- The main cross wall of a small aircraft's body, and the front wall of its parachute bay.
- Datum: centre line x = 0, parting plane z = 0.
- Skins: about 54 mm above and 34 mm below the datum in the middle, closing to some 20 mm of depth at x = ±156.
- A printed frame, 1 mm thick, seats the hatch and the bay's lid. It lies on the wall's top edge, out to x = ±78.
- Plates 2 mm thick meet it at x = ±35.5 (keel beams, below z = -18), ±84 (ribs) and ±157 (end ribs). Motor bearers, 1.5 mm thick, arrive at ±54.
- The floor is 2 mm thick with its top at z = -16. Two tabs on it, 10 mm wide, enter at x = ±44.
- Two elastic tapes, 25 mm wide, start at x = ±17, z = 35.
- A release arm swings through at z = 41 and pushes upward.
- Cooling air and cables must pass, and a 3 mm cord at x = -65.
- Landing: 220 N upward from each keel beam.
- 150 a year; every gram counts.

Most of what meets this wall is a flat plate or passes straight through it, so a flat sheet with slots does the whole job. I cut it by laser from 2 mm plywood, and the openings cost only cutting time.

Ribs and keel beams cross it in half-depth slots, so each part stays in one piece and the frame locates itself. Tabs 6 mm high enter the end ribs.

The landing load decides where material stays. Between the bay window's edge at x = 28.5 and the bearer's slot at 53, a post about 24 mm wide stands above each keel beam. Where the floor's tab cuts it, 14 mm remain, which carry 220 / (14 x 2) = 8 MPa. The weak spot is lower down: the beam bears on the wall only at the roof of its slot, 2 x 2 mm, and 220 / 4 = 55 MPa would crush plywood, which stands some 30 to 40 MPa on edge. So an epoxy fillet with 3 mm legs must run down both corners between beam and wall, 15 mm high. It brings the load into the wall's face at 220 / (2 x 3 x 15) = 2.4 MPa.

The rest is opened up: two windows behind the tapes, a 58 x 11 mm air slot low down, and slots for cables further out. The tapes pass through narrow slots at z = 35. The release arm's notch has a flat roof that takes its push.

CAD program (build123d, mm):

```python
"""Main bulkhead. The parachute bay's front wall: its two windows lie behind the lifting tapes.

Drawn flat: y here is the aircraft's z, up from the parting plane, and z here points forward from the middle of the sheet.
"""

import math
from bisect import bisect
from build123d import *

ROOT_X = 158
ROOT_LE = 156.5
LE_SWEEP = 28
TE_SWEEP = 16
TE_CURVE = [(0, 430), (20, 415), (40, 402), (60, 392), (100, 378), (140, 368), (165, 364), (185, 363.5), (205, 367), (230, 374)]
THICKNESS, BLUNTNESS, CAMBER, REFLEX_AT = 0.11, 0.35, 0.38, 0.9  # reflexed wing section
POD = [  # y, half width, crown, belly
    (22, 35, 21, 17), (57, 48, 32, 32), (112, 63, 44, 46), (192, 73, 58, 56),
    (272, 81, 56, 47), (322, 81, 37, 33), (372, 78, 19, 20), (432, 70, 8, 10)]
POD_SHOULDER, POD_FADE, POD_BLEND = 100, 50, 33  # lean of the flanks, run-out to the trailing edge, fillet to the wing
POD_GONE = 140  # from here outward the body is plain wing
BELLY = [(0, 32), (100, 35), (160, 37), (215, 40), (250, 38.5), (280, 33.5), (310, 27), (350, 22.5), (390, 24), (432, 30)]  # y and depth of the flat that carries the skids
CHINE = 6  # blend from the flat to the flanks
TAIL_Y, TAIL_HALF, TAIL_RISE, TAIL_LONG = 416, 21, 13, 70  # motor fairing
SKIN = 0.5
RIM_GAP = 0.08
SEAM = 0.25
BOND = SKIN + 0.19  # depth under the outside at which frames and fittings are bonded
RISER_D = 3


def tan(degrees):
    return math.tan(math.radians(degrees))


def steps(a, b, count):
    return [a + (b - a) * k / count for k in range(count + 1)]


def ease(t):
    t = min(max(t, 0), 1)
    return t * t * (3 - 2 * t)


def faired(points):
    """The curve of a batten through the points, as a function."""
    xs, ys = zip(*points)
    h, bend = [b - a for a, b in zip(xs, xs[1:])], [0.0] * len(xs)
    for _ in range(50):
        for i in range(1, len(h)):
            kink = (ys[i + 1] - ys[i]) / h[i] - (ys[i] - ys[i - 1]) / h[i - 1]
            bend[i] = (6 * kink - h[i - 1] * bend[i - 1] - h[i] * bend[i + 1]) / (2 * (h[i - 1] + h[i]))

    def at(x):
        i = min(max(bisect(xs, x) - 1, 0), len(h) - 1)
        b = (x - xs[i]) / h[i]
        a = 1 - b
        return a * ys[i] + b * ys[i + 1] + ((a**3 - a) * bend[i] + (b**3 - b) * bend[i + 1]) * h[i] ** 2 / 6

    return at


POD_ROWS = [(0, *POD[0][1:]), *POD]
pod_width_squared = faired([(0, 0), *[(y, half**2) for y, half, _, _ in POD]])
pod_aspect = faired([(y, (crown + belly) / 2 / half) for y, half, crown, belly in POD_ROWS])
pod_bias = faired([(y, (crown - belly) / (crown + belly)) for y, _, crown, belly in POD_ROWS])
belly_flat = faired(BELLY)
te_curve = faired([*TE_CURVE, *[(TE_CURVE[-1][0] + run, TE_CURVE[-1][1] + run * tan(TE_SWEEP)) for run in range(30, 420, 30)]])


def rounded_x(x, radius=20):
    """Distance from the centre line, rounded off there so that both halves meet without a crease."""
    return abs(x) if abs(x) > radius else (radius + x * x / radius) / 2


def wing_le(x):
    return ROOT_LE + (rounded_x(x) - ROOT_X) * tan(LE_SWEEP)


def trailing(x):
    return te_curve(rounded_x(x))


def foil_squared(s, chord):
    """Square of the wing's half thickness at the share s of its chord; negative ahead of it."""
    rest = 1 - min(max(s, 0), 1)
    return s * (1.3 * THICKNESS * chord * rest * (1 + BLUNTNESS * rest**6)) ** 2


def foil_bias(s):
    """The share by which camber raises the upper skin and flattens the lower."""
    return CAMBER * math.tanh(3 * math.sqrt(s)) * (1 - (s / REFLEX_AT) ** 4)


def depth_squared(x, y):
    """Square of the half thickness of wing and pod, blended."""
    le, te = wing_le(x), trailing(x)
    wing = foil_squared((y - le) / (te - le), te - le)
    if abs(x) > POD_GONE:
        return wing
    pod = (pod_aspect(y) * math.tanh((te - y) / POD_FADE)) ** 2 * (pod_width_squared(y) - x * x) / (1 + (x / POD_SHOULDER) ** 2)
    blend = (POD_BLEND * math.tanh((te - y) / POD_FADE / 2)) ** 2 * ease((POD_GONE - abs(x)) / POD_FADE) + 1e-9
    return max(wing, pod) + max(blend - abs(wing - pod), 0) ** 3 / (6 * blend**2)


def height(x, y, side):
    """Distance of the outside from the parting plane."""
    s = min(max((y - wing_le(x)) / (trailing(x) - wing_le(x)), 0), 1)
    winged = ease((abs(x) - 30) / 75)
    bias = winged * foil_bias(s) * ease(3 * winged - 2 + 10 * s) + (1 - winged) * pod_bias(y)
    tail = TAIL_RISE * ease(0.88 - (TAIL_Y - y) / TAIL_LONG) * max(1 - (x / (TAIL_HALF + abs(TAIL_Y - min(y, TAIL_Y)) / 2)) ** 2, 0) ** 1.5
    full = RIM_GAP + math.sqrt(max(depth_squared(x, y), 0)) * (1 + side * bias) + SKIN * s * s + tail
    if side > 0 or abs(x) > POD_GONE:
        return full
    return min(full, belly_flat(y)) - max(CHINE - abs(full - belly_flat(y)), 0) ** 3 / (6 * CHINE**2)


def normal(x, y, side, e=1e-4):
    rise_x, rise_y = height(x + e, y, side) - height(x - e, y, side), height(x, y + e, side) - height(x, y - e, side)
    return Vector(-rise_x, -rise_y, side * 2 * e).normalized()


def level(x, y, side=1, inset=0.0):
    """z of the face that lies inset under the outside."""
    return side * (height(x, y, side) - inset / abs(normal(x, y, side).Z))


def curve(points):
    return Edge.make_spline([Vector(p) for p in points], parameters=list(range(len(points))))


def band(first, second):
    """The flat face between two curves."""
    return Face(Wire([curve(first), Edge.make_line(first[-1], second[-1]), curve(second[::-1]), Edge.make_line(second[0], first[0])]))


PLY, PLAY = 2, 0.2  # aircraft plywood; play of a tab in its slot
FRAME_THICK = 1
UNDER_FRAME = BOND + FRAME_THICK + 0.15
MAIN_BULKHEAD_Y = 277
INNER_RIB_X = 84
JOINT_RIB_X = ROOT_X - SEAM - PLY / 2
FLOOR_Z = -16
FLOOR_TAB_X = 44
FLOOR_TAB = 10
BEAM_X = 35.5
BEAM_HALVING = -28
TAB, TAB_Z = 6, 2.5  # tabs of bulkheads, spars and ribs; also the height of the halving joints
BRIDLE_X = -65
SLING_X = 17
SLING_WIDE = 25
SLING_LIPS = (35, 12.5)
ARM_Z = 3.2
ARM_THICK = 1.6
RELEASE_Z = 38
FIREWALL_Y = TAIL_Y + 0.5
FIREWALL_THICK = 5
BEARER = 1.5
BEARER_ENDS = (54, MAIN_BULKHEAD_Y + PLY / 2), (13, FIREWALL_Y - FIREWALL_THICK)


def upright(x, y, heading):
    """The plane of a plate that stands on the parting plane: its x runs along the heading, its y up."""
    along = Vector(1, 0, 0).rotate(Axis.Z, heading)
    return Plane((x, y, 0), x_dir=along, z_dir=along.cross(Vector(0, 0, 1)))


def plane_between(start, end):
    run = Vector(end) - Vector(start)
    return upright(*start, math.degrees(math.atan2(run.Y, run.X)))


def bulkhead_plane(y):
    return upright(0, y, 0)


BEARER_PLANE = plane_between(*BEARER_ENDS)
BEARER_TOE = -BEARER_PLANE.x_dir.X / BEARER_PLANE.x_dir.Y  # inward run for each millimetre aft


def along_bearer(y):
    return (y - BEARER_PLANE.origin.Y) / BEARER_PLANE.x_dir.Y


def bearer_x(y):
    return BEARER_PLANE.from_local_coords((along_bearer(y), 0)).X


def slanted_slot(thick, crossed, slope):
    """Width of the slot in one plate for another, crossed thick, that passes it at a slope."""
    return crossed * math.hypot(1, slope) + thick * abs(slope) + PLAY


def edge_under_skin(plane, u0, u1, side, inset, thick=PLY):
    faces = lambda u: [plane.from_local_coords((u, 0, w)) for w in (-thick / 2, thick / 2)]
    return [(u, side * min(side * level(p.X, p.Y, side, inset) for p in faces(u))) for u in steps(u0, u1, max(round((u1 - u0) / 4), 6))]


def room(plane, u0, u1, top=BOND, thick=PLY, bottom=BOND):
    """What a plate in that plane can fill between the skins."""
    return band(edge_under_skin(plane, u0, u1, 1, top, thick), edge_under_skin(plane, u0, u1, -1, bottom, thick))


def frame_notch(plane, half):
    edge = edge_under_skin(plane, -half, half, 1, UNDER_FRAME)
    return band(edge, [(u, 70) for u, _ in edge])


def plate(outline, thick=PLY):
    with BuildPart() as flat:
        extrude(outline, amount=thick / 2, both=True)
    return flat.part


def floor_slots(x):
    with BuildSketch() as slots:
        with Locations(*{(x, FLOOR_Z - PLY / 2), (-x, FLOOR_Z - PLY / 2)}):
            Rectangle(FLOOR_TAB + PLAY, PLY + PLAY)
    return slots.sketch


def sling_slots(z):
    with BuildSketch() as slots:
        with Locations((0, z)), GridLocations(2 * SLING_X, 0, 2, 1):
            SlotOverall(SLING_WIDE + 1.6, 1.5)
    return slots.sketch


def through_bulkhead(y, frame_half):
    """A bulkhead from joint rib to joint rib, halved over the inner ribs and the keel beams."""
    with BuildSketch() as outline:
        add(room(bulkhead_plane(y), -JOINT_RIB_X + PLY / 2, JOINT_RIB_X - PLY / 2))
        add(frame_notch(bulkhead_plane(y), frame_half), mode=Mode.SUBTRACT)
        with Locations((JOINT_RIB_X - 1.1, TAB_Z), (1.1 - JOINT_RIB_X, TAB_Z)):
            Rectangle(2 * PLY, TAB)
        with Locations((INNER_RIB_X, TAB_Z - 20), (-INNER_RIB_X, TAB_Z - 20)):
            Rectangle(PLY + PLAY, 40, mode=Mode.SUBTRACT)
        with Locations((BEAM_X, BEAM_HALVING - 10), (-BEAM_X, BEAM_HALVING - 10)):
            Rectangle(PLY + PLAY, 20, mode=Mode.SUBTRACT)
    return outline.sketch


arm_top = RELEASE_Z + ARM_Z + ARM_THICK / 2 + 0.15
with BuildSketch() as outline:
    add(through_bulkhead(MAIN_BULKHEAD_Y, 79.5))
    add([floor_slots(FLOOR_TAB_X), sling_slots(SLING_LIPS[0])], mode=Mode.SUBTRACT)
    with Locations((-5, arm_top)):
        RectangleRounded(22, 3, 0.5, align=(Align.CENTER, Align.MAX), mode=Mode.SUBTRACT)  # the release arm swings here, and the roof takes the lid's push
    with Locations((0, 6)), GridLocations(2 * SLING_X, 0, 2, 1):
        RectangleRounded(SLING_WIDE - 2, 36, 6, mode=Mode.SUBTRACT)
    with Locations((0, -22.5)):
        SlotOverall(58, 11, mode=Mode.SUBTRACT)
    with Locations((0, TAB_Z)), GridLocations(2 * bearer_x(MAIN_BULKHEAD_Y), 0, 2, 1):
        Rectangle(slanted_slot(PLY, BEARER, BEARER_TOE), 2 * TAB + PLAY, mode=Mode.SUBTRACT)
    with Locations((0, 3)), GridLocations(2 * 120, 0, 2, 1):
        SlotOverall(54, 11, mode=Mode.SUBTRACT)
    with Locations((0, 2)), GridLocations(2 * 68, 0, 2, 1):
        RectangleRounded(19, 21, 5, mode=Mode.SUBTRACT)  # the speed controller's leads and cooling air
    with Locations((BRIDLE_X, level(BRIDLE_X, MAIN_BULKHEAD_Y))):
        SlotOverall(16, RISER_D + 2, rotation=90, mode=Mode.SUBTRACT)  # the bridle's rear leg

result = plate(outline.sketch)
```
